Piston of a double-acting water pump that has no other valves: it must also connect the ports. Datum: port height on the cylinder's axis.

- Bore 12 H7, brass, closed 27.5 mm below the datum; the cover begins 28.3 mm above it.
- Two opposite 4 mm ports in the bore wall, at the datum.
- Motion: 8 mm up and down from the datum. It twists 31.6 degrees each way, most at mid-stroke and nil at the ends, with opposite twists for up and down.
- Rod: 3.96 mm, from above, with a 1.5 mm cross hole 3 mm from its end. At the dead centres that hole points at the ports.
- Pressure 0.5 bar; rod force up to 60 N.
- Fresh water is the only lubricant. Little leakage is allowed.
- 300 a year.

Each working room needs one port on the upstroke and the other on the downstroke. Two opposed flats, 4.3 mm apart, make two pockets. Two 2.5 mm ducts join one pocket to the room below, and two more join the other to the room above. The twist swaps their ports.

The lands between the flats are 4.3 mm wide, just covering the 4 mm ports at the dead centres. The pockets are 20 mm long, the 16 mm stroke plus the port. Heads of 8 mm at each end seal and guide, making 36 mm in all; at least 1.5 mm stays free at either end of travel.

Phosphor bronze runs well in wet brass. The diameter is ground last, to 11.99 h6, for 0.010 to 0.039 mm of play. The land edges stay sharp because they time the flow. The rod enters a 4 mm reamed hole and is held by a 1.5 mm spring pin.

CAD program (CadQuery, mm):

```python
"""Piston. The +x pocket serves the room below, the -x pocket the room above; the lands between them cover the ports."""

from math import radians, tan
import cadquery as cq

REAM, REAM_SHORT = 0.2, 0.7  # a reamer's stock, and how far it stops short of the drill
EDGE = 0.3
BORE = 12
PISTON_PLAY = 0.01  # least play of the ground piston in the reamed bore: this fit is the pump's only seal and valve
POCKET_L, PISTON_HEAD_L, LAND_W = 20, 8, 4.3
DUCT_D, DUCT_X, DUCT_Y = 2.5, 3.5, 1.9
ROD_IN = 6
ROD_HOLE_L = 6.3
ROD_PIN_D = 1.5
PISTON_L = POCKET_L + 2 * PISTON_HEAD_L
ROD_D = 4
DUCTS = [(DUCT_X, -DUCT_Y), (DUCT_X, DUCT_Y)]


def blind_hole(d, depth, drill_d, drill_depth, point=140):
    """Tapped or reamed down from z = 0, over a deeper drilled hole with its point."""
    return (
        cq.Workplane("XZ")
        .polyline([(0, 0), (d / 2, 0), (d / 2, -depth), (drill_d / 2, -depth), (drill_d / 2, -drill_depth),
                   (0, -drill_depth - drill_d / 2 * tan(radians(90 - point / 2)))])
        .close()
        .revolve(360, (0, 0, 0), (0, 1, 0))
    )


def reamed_hole(d, depth):
    return blind_hole(d, depth, d - REAM, depth + REAM_SHORT)


pocket = (
    cq.Workplane("XY")
    .box(BORE, BORE, POCKET_L, centered=(False, True, True))
    .translate((LAND_W / 2, 0, 0))
)
ducts = cq.Workplane("XY").pushPoints(DUCTS).circle(DUCT_D / 2).extrude(-PISTON_L)
passage = pocket.union(ducts)

rod_pin = (
    cq.Workplane("XZ", origin=(0, 0, (PISTON_L - ROD_IN) / 2))
    .circle(ROD_PIN_D / 2)
    .extrude(BORE / 2, both=True)
)

piston = (
    cq.Workplane("XY")
    .cylinder(PISTON_L, (BORE - PISTON_PLAY) / 2)
    .edges("%CIRCLE")
    .chamfer(EDGE)
    .cut(passage)
    .cut(passage.rotate((0, 0, 0), (0, 1, 0), 180))
    .cut(reamed_hole(ROD_D, ROD_HOLE_L).translate((0, 0, PISTON_L / 2)))
    .cut(rod_pin)
)

result = piston
```
